A linear bearing's plastic ball cage must stay in its hardened sleeve, even with the seals out. One of these parts at each end does that.

- It sits in a groove 29.6 mm across and 0.9 mm wide, already cut in the sleeve.
- To get there it passes a mouth of 28.5 mm.
- Outward, the groove's wall reaches in to 29 mm.
- The cage's end is 26.15 mm across and may push outward with 150 N when a shaft is fed in badly.
- The 20 mm shaft passes through without touching.
- On the outer side, a seal's flat washer, 27 mm across, needs a seat.
- It lives in grease at 0 to 60 °C, and is fitted once.
- Two go into each bearing, so 100,000 a year.

To pass a 28.5 mm mouth and then fill a 29.6 mm groove, the part has to close and spring back. It is a split ring, blanked from hard spring strip 0.8 mm thick, then tumbled and phosphated.

Free, it measures 29.75 mm, so it presses lightly outward in its groove. Passing the mouth takes π × 1.25 = 3.9 mm out of the gap, so the gap is 6 mm. The 2.5 mm wide section bends by about 0.44% on the way, which calls for spring steel.

In place its bore is 24.6 mm. It overlaps the cage by about 0.8 mm a side, gives the washer a 1.2 mm seat, and clears the shaft by 2.3 mm. It bears on a 0.3 mm step; 150 N on some 26 mm² is about 6 MPa. The corners at the gap are rounded to 0.5 mm.

CAD program (build123d, mm):

```python
"""End ring."""

from build123d import *

CHAMFER = 0.5
RING_GROOVE_D = 29.6
RING_W = 2.5
RING_T = 0.8
RING_GAP = 6  # closes as it passes the mouth
RING_SPRING = 0.15  # larger than its groove when free
RING_D = RING_GROOVE_D + RING_SPRING

with BuildPart() as ring:
    with BuildSketch():
        Circle(RING_D / 2)
        Circle(RING_D / 2 - RING_W, mode=Mode.SUBTRACT)
        Rectangle(RING_D, RING_GAP, align=(Align.MIN, Align.CENTER), mode=Mode.SUBTRACT)
        fillet(vertices(), CHAMFER)
    extrude(amount=-RING_T)

result = ring.part
```
